Air enters a bench chiller through this front skin, which also carries the controls.

- Origin: bench, mid-front; x right, y back, z up, mm.
- Side covers inside x ±186.5, M4 at y/z 13/68, 13/394, 64/520; top cover from z 552.
- Base, underside z 20: M4 at x ±172, y 14. Deck: M4 studs, welded to the back of this sheet as separate parts, at x -58 and 125, z 254.
- Condenser behind (x ±150, z 24 to 237) draws 0.13 m³/s; a 12.5 mm probe stays out.
- Pocket grip 133x29, z 352, lifts with 220 N through a channel behind.
- Drip roof behind, z 388 to 402.
- Snap-in switch 22.2x30.2: x 141, z 352. Level tube: x -158, marks z 343 and 382.
- From z 435 the face leans back 30°. Up that slope: filter 58x24 at 79; keys x -9, 9, 27 at 58; lamps x -9, 2 at 95; board posts x ±42 at 48, 102. A keypad foil, 186x93 at 68, is glued over them all.
- Splashes; 1,500 yearly.

One sheet can be grille, control face and lifting member, so I laser-cut and fold it from 1 mm DC01 steel and powder-coat it against splashes.

Twelve rows of slots, 8 mm high, are too low for the probe as long as the webs between them hold. They leave about 0.0216 m² open, so the air passes at 0.13 / 0.0216 = 6.0 m/s. The webs between rows are only 3.7 mm high, so four ribs, 18 mm wide, divide their 297 mm: two slanting ones at x ±99.5 and two upright ones at x ±36.

The slanting ribs alone, 10 mm wide, would leave up to 203 mm of web between them. That is too weak. Pressed in with 30 N, the probe puts 15 N on each of two webs: 15 x 203 / 8 = 381 N·mm on 3.7 x 1² / 6 = 0.617 mm³ gives 617 MPa, three times the yield of DC01 (about 200 MPa). The webs would bend for good and could let the probe in. With all four ribs no web is over 54 mm long, and its stress falls to 15 x 54 / 8 / 0.617 = 164 MPa. The ribs, up to 138 mm long, hold too: the full 30 N on one puts 30 x 138 / 8 = 518 N·mm on 18 x 1² / 6 = 3 mm³, which is 173 MPa. They cost some air: two narrow ribs would leave 0.027 m² open, for 4.8 m/s. This grille resists the air about half as much again as that, so the flow of 0.13 m³/s must be measured on the first cabinet.

The lower lip runs under the base. When the grip is pulled up, the lip pushes the base up, and its screws need not carry the weight in tension.

Side returns 25 mm deep stiffen the sheet and hold clinch nuts for the side covers. At the 30° knee each return would advance 25 x tan 15° = 6.7 mm into the other, so each stops 8 mm short.

The level slot is 68 mm long, and small notches in its edges mark the two levels. They cannot wear off.

CAD program (FreeCAD, mm):

```python
"""Front panel."""

import math
import FreeCAD as App
import Part
from FreeCAD import Vector

SKIN, BASE_T = 1, 2  # panels, base
FLANGE = 25
M4_CLINCH = 5.4
STANDOFF_D = 4.2
SHEET_CLEAR = 5
WIDTH, TOP = 375, 553
FOOT_H = 20
HOOD_PLAY = 0.2  # room for the powder coat on each side
SIDE, SILL, FLOOR = WIDTH / 2 - SKIN - HOOD_PLAY, FOOT_H - SKIN, FOOT_H + BASE_T
KNEE = 435
SLOPE = 30
BROW = TOP - 2 * SKIN
BROW_Y = (BROW - KNEE) * math.tan(math.radians(SLOPE))
GRILLE_W, GRILLE_Z, GRILLE_ROWS, SLOT_H, SLOT_PITCH = 297, 93.5, 12, 8, 11.7
RIB_X, RIB_W, RIB_LEAN = 99.5, 18, 7
MID_RIB_X = 36  # upright ribs; no web is over 54 long, so the probe can't bend it
GRIP_Z = 352
GRIP_CUT = (133, 29)
SWITCH_X = 141
SWITCH_CUT = (22.2, 30.2)
LEVEL_X, LEVEL_SLOT, LEVEL_MIN, LEVEL_MAX = -158, (68, 6), 343, 382  # marks at 5 and 7.5 litres
X_AXIS, Z_AXIS = Vector(1, 0, 0), Vector(0, 0, 1)
FRONT = App.Placement(Vector(0, 0, 0), App.Rotation(X_AXIS, 90))
FASCIA = App.Placement(Vector(0, 0, KNEE), App.Rotation(X_AXIS, 90 - SLOPE))
WINDOW_V = 79
FILTER = (58, 24)  # the foil's adhesive seals on its margin
KEY_V = 58
KEY_PITCH = 18
KEYS = [((k - 0.5) * KEY_PITCH, KEY_V) for k in range(3)]  # up, down, enter
LAMPS = [(-9, 95), (2, 95)]  # cooling and alarm; they shine through the foil
DISPLAY_PCB_V = 68
DISPLAY_POSTS = [(x, y) for x in (-42, 42) for y in (-20, 34)]
DOWN = Vector(0, 0, -1)
HOOD_SCREWS = [(13, 68), (13, 394), (64, 520)]  # the left side mirrors the right
FIXINGS = [
    *[(M4_CLINCH, Vector(s * WIDTH / 2, y, z), Vector(s, 0, 0)) for s in (1, -1) for y, z in HOOD_SCREWS],
    *[(SHEET_CLEAR, Vector(x, 14, SILL), DOWN) for x in (-172, 172)],
]


def left(start, end):
    """Unit normal on the left of a line in the XY plane."""
    way = end - start
    return Vector(-way.y, way.x, 0).normalize()


def fold(start, end, t, *corners):
    """A folded sheet that lies left of the line through the corners, all left turns. Inside radius: one thickness."""
    corners = [Vector(x, y, start) for x, y in corners]
    sides, tips = [], []
    for r in (2 * t, t):
        first = corners[0] + left(corners[0], corners[1]) * (2 * t - r)
        last = corners[-1] + left(corners[-2], corners[-1]) * (2 * t - r)
        edges, at = [], first
        for before, corner, after in zip(corners, corners[1:], corners[2:]):
            a, b = left(before, corner), left(corner, after)
            centre = corner + (a + b) * (2 * t / (1 + a.dot(b)))
            middle = centre - (a + b).normalize() * r
            edges.append(Part.LineSegment(at, centre - a * r).toShape())
            edges.append(Part.Arc(centre - a * r, middle, centre - b * r).toShape())
            at = centre - b * r
        edges.append(Part.LineSegment(at, last).toShape())
        sides.append(edges)
        tips.append((first, last))
    outer, inner = sides
    (outer_first, outer_last), (inner_first, inner_last) = tips
    outline = Part.Wire([
        *outer,
        Part.LineSegment(outer_last, inner_last).toShape(),
        *reversed(inner),
        Part.LineSegment(inner_first, outer_first).toShape(),
    ])
    return Part.Face(outline).extrude(Vector(0, 0, end - start))


def opening(width, height, x, y):
    """Rectangular cutter through a sheet at the XY plane."""
    return Part.makeBox(width, height, 4, Vector(x - width / 2, y - height / 2, -2))


def pierce(d, places):
    """Round cutters through a sheet that lies at the XY plane."""
    return [Part.makeCylinder(d / 2, 8, Vector(x, y, -4)) for x, y in places]


def level_slot():
    length, width = LEVEL_SLOT
    r = width / 2
    middle = (LEVEL_MIN + LEVEL_MAX) / 2
    low, high = middle - length / 2 + r, middle + length / 2 - r
    a, b = Vector(LEVEL_X + r, low, -2), Vector(LEVEL_X + r, high, -2)
    c, d = Vector(LEVEL_X - r, high, -2), Vector(LEVEL_X - r, low, -2)
    outline = Part.Wire([
        Part.LineSegment(a, b).toShape(),
        Part.Arc(b, Vector(LEVEL_X, high + r, -2), c).toShape(),
        Part.LineSegment(c, d).toShape(),
        Part.Arc(d, Vector(LEVEL_X, low - r, -2), a).toShape(),
    ])
    slot = Part.Face(outline).extrude(Vector(0, 0, 4))
    marks = [opening(width + 3, 1, LEVEL_X, z) for z in (LEVEL_MIN, LEVEL_MAX)]
    return slot.multiFuse(marks).removeSplitter()


flat = SIDE - 2.5 * SKIN
channel = [(-SIDE, FLANGE), (-SIDE, 0), (SIDE, 0), (SIDE, FLANGE)]
wings = fold(8, math.hypot(BROW_Y, BROW - KNEE) - 16, SKIN, *channel)
wings = wings.transformed(App.Placement(Vector(0, 0, KNEE), App.Rotation(X_AXIS, -SLOPE)).toMatrix())

# the profile is drawn in YZ and runs along x
profile = fold(-flat, flat, SKIN, (BROW_Y + 18, BROW), (BROW_Y, BROW), (0, KNEE), (0, SILL), (FLANGE, SILL))
profile = profile.transformed(App.Placement(Vector(0, 0, 0), App.Rotation(Vector(1, 1, 1), 120)).toMatrix())
panel = profile.multiFuse([fold(FLOOR + 1, KNEE - 8, SKIN, *channel), wings]).removeSplitter()

slots = Part.makeCompound([
    opening(GRILLE_W, SLOT_H, 0, GRILLE_Z + (k - (GRILLE_ROWS - 1) / 2) * SLOT_PITCH) for k in range(GRILLE_ROWS)
])
ribs = [
    opening(RIB_W, GRILLE_W, s * RIB_X, GRILLE_Z).rotated(Vector(s * RIB_X, GRILLE_Z, 0), Z_AXIS, -s * RIB_LEAN)
    for s in (-1, 1)
]
ribs += [opening(RIB_W, GRILLE_W, s * MID_RIB_X, GRILLE_Z) for s in (-1, 1)]
front_cuts = [
    *slots.cut(ribs).Solids,
    opening(*GRIP_CUT, 0, GRIP_Z),
    opening(*SWITCH_CUT, SWITCH_X, GRIP_Z),
    level_slot(),
]
fascia_cuts = [
    opening(FILTER[0] + 0.6, FILTER[1] + 0.6, 0, WINDOW_V),
    *pierce(9, KEYS),
    *pierce(4, LAMPS),
    *pierce(STANDOFF_D, [(x, DISPLAY_PCB_V + y) for x, y in DISPLAY_POSTS]),
]
fixing_holes = [Part.makeCylinder(d / 2, 8, at - out * 5, out) for d, at, out in FIXINGS]

panel = panel.cut([c.transformed(FRONT.toMatrix()) for c in front_cuts])
panel = panel.cut([c.transformed(FASCIA.toMatrix()) for c in fascia_cuts])
panel = panel.cut(fixing_holes)

result = panel.removeSplitter()
Part.show(result)
```
